One long side of a robot forearm's housing, left or right; 40 a year. People grip it when they hang the forearm on its arm.

- Datum: x along the forearm, y out from its middle, z up.
- It closes the side from the rounded front, at about x = −13, to an end cap at x = 290. At the front it meets a central block 41 mm wide.
- Lid and belly pan meet it at z = ±33.5. Both have M3 threads behind sloping shoulders (30°), at x = 16.5, 71, 125.5, 180 and 234.5, z = ±29.3.
- Inside, a fixed aluminium holder has its outer face at y = 40.3, as a strip 9 mm wide along z = 0 from x = 54 to 247. Turning screw heads stand out to y = 44.4 at z = ±18, and must never be touched. Fixed screw heads, 5.7 mm wide, stand on the strip out to y = 42: at x = 98.7, 170.7 and 242.7 on one side of the forearm, and at x = 81.3, 153.3 and 225.3 on the other.
- Outer limit: y = 55.
- The M3 positions may be a few tenths off along the length.

A grip on the housing must not press it onto the turning screws. A thicker wall would add mass all along. Instead, five feet of 6 mm diameter stand inside, on the middle line. They end at y = 40.6, so the cover lands on the fixed holder after 0.3 mm. At x = 90, 126, 162, 198 and 234 their middles are at least 8.7 mm from those of the fixed screw heads on either side of the forearm, which leaves a gap of 8.7 − 3 − 2.85 = 2.85 mm.

The wall is 2 mm of PA12, printed standing on its end. Its outer face is at y = 49.5 and its inner face at 47.5. The flat side turns into the 30° shoulders with a 14 mm radius. The same profile is led round the front corner and stops 0.2 mm short of the central block. At the rear the cover ends at x = 289.5, which leaves a gap of 0.5 mm to the end cap. Without it, a cover that is printed a few tenths too long would foul the cap.

The profile is the same above and below the middle, so one shape turned over serves both sides.

Ten holes take the M3 screws. They are 3.6 mm wide, because a printed part 300 mm long shrinks unevenly.

CAD program (build123d, mm):

```python
"""Side cover, drawn for the side at -y: the brief's y, which runs outward, is -y here."""

import math
from build123d import *

NOSE_CENTRE, CORE_HALF, NOSE_RADIUS = 16, 20.5, 29  # the shell is one profile, led round this core
SHELL_END, SHELL_WALL = 290, 2
FLAT_HALF, SEAM, SHOULDER_SLOPE = 18, 33.5, 30
SEAM_OUT = NOSE_RADIUS - (SEAM - FLAT_HALF) * math.tan(math.radians(SHOULDER_SLOPE))
SEAM_PLAY = 0.2
CAP_PLAY = 0.5  # to the end cap, as a cover may be printed a few tenths too long
SHELL_SCREWS = [16.5 + 54.5 * k for k in range(5)]
SHELL_SCREW_Z = 29.3
SHELL_CLEAR = 3.6  # ISO 273 coarse under the screws' heads, as the long printed shells shrink unevenly
COVER_FOOT, FOOT_PLAY = 6, 0.3  # a side cover that is pushed in lands on the spool holder with five feet, clear of all that turns
COLUMNS, PITCH, BANK_MIDDLE = 5, 36, 162
PLATE = 3
PLATE_INSIDE = 18.8
HOLDER_AT = 15.5
FAR = 60  # past the cover's front and its seams


def polar(radius, angle, about=(0, 0)):
    return about[0] + radius * math.cos(math.radians(angle)), about[1] + radius * math.sin(math.radians(angle))


def tan(angle):
    return math.tan(math.radians(angle))


def slab(outline, low, high, plane=Plane.XY):
    """An outline drawn on a plane, from low to high along its normal."""
    return Part([Solid.extrude(plane.offset(low) * f, plane.z_dir * (high - low)) for f in outline.faces()])


def block(xs, ys, zs):
    return Solid.make_box(*(abs(b - a) for a, b in (xs, ys, zs)), Plane(tuple(map(min, (xs, ys, zs)))))


def rod(d, start, end):
    way = Vector(end) - Vector(start)
    return Solid.make_cylinder(d / 2, way.length, Plane(start, z_dir=way))


def cut(*tools):
    add([solid for tool in tools for solid in tool.solids()], mode=Mode.SUBTRACT)


def wall_profile(corners, radii):
    """A wall of the shell, drawn inward from its outer line (distance from the core, height), which runs anticlockwise."""
    with BuildSketch() as profile:
        with BuildLine():
            outer = FilletPolyline(*corners, radius=radii)
            ways = [(Vector(b) - Vector(a)).normalized() for a, b in zip(corners, corners[1:])]
            normals = [Vector(-way.Y, way.X) for way in ways]
            inward = [normals[0], *((a + b) / (1 + a.dot(b)) for a, b in zip(normals, normals[1:])), normals[-1]]
            for end in (0, -1):  # a wall ends level at a seam
                if corners[end][0]:
                    inward[end] = Vector(1 / normals[end].X, 0)
            inner = FilletPolyline(*[Vector(c) + way * SHELL_WALL for c, way in zip(corners, inward)], radius=[r - SHELL_WALL for r in radii])
            Line(outer @ 0, inner @ 0)
            Line(outer @ 1, inner @ 1)
        make_face()
    return profile.face()


COVER_LINE = ([(SEAM_OUT, -SEAM), (NOSE_RADIUS, -FLAT_HALF), (NOSE_RADIUS, FLAT_HALF), (SEAM_OUT, SEAM)], [14, 14])
SIDE = Plane((NOSE_CENTRE, -CORE_HALF, 0), (0, -1, 0), (-1, 0, 0))  # where the near side's profile is drawn
FRONT = Plane((NOSE_CENTRE, -CORE_HALF, 0), (-1, 0, 0), (0, 1, 0))


def near_side(profile):
    """A profile led along the near side and round the nose's corner."""
    return [slab(profile, NOSE_CENTRE - SHELL_END, 0, SIDE), Solid.revolve(FRONT * profile, 90, Axis((NOSE_CENTRE, -CORE_HALF, 0), (0, 0, 1)))]


def shell_screw_places():
    """On the shoulders' outer faces, with z pointing out."""
    y = CORE_HALF + NOSE_RADIUS - (SHELL_SCREW_Z - FLAT_HALF) * tan(SHOULDER_SLOPE)
    return {(near, up): [Plane((x, near * y, up * SHELL_SCREW_Z), (1, 0, 0), (0, *polar(1, up * SHOULDER_SLOPE if near > 0 else 180 - up * SHOULDER_SLOPE))).location for x in SHELL_SCREWS] for near in (-1, 1) for up in (-1, 1)}


COLUMN_X = [PITCH * (k - (COLUMNS - 1) / 2) for k in range(COLUMNS)]

with BuildPart() as part:
    add(near_side(wall_profile(*COVER_LINE)))
    cut(block((-FAR, NOSE_CENTRE), (-CORE_HALF - SEAM_PLAY, 0), (-FAR, FAR)))
    cut(block((SHELL_END - CAP_PLAY, SHELL_END + 1), (-FAR, 0), (-FAR, FAR)))
    sole = PLATE_INSIDE + HOLDER_AT + 2 * PLATE + FOOT_PLAY
    with BuildSketch(Plane.XZ.offset(sole)):
        with Locations(*[(BANK_MIDDLE + x, 0) for x in COLUMN_X]):
            Circle(COVER_FOOT / 2)
    extrude(amount=CORE_HALF + NOSE_RADIUS - SHELL_WALL / 2 - sole)
    cut(*[place * rod(SHELL_CLEAR, (0, 0, 1), (0, 0, -5)) for up in (-1, 1) for place in shell_screw_places()[-1, up]])

result = part.part
```
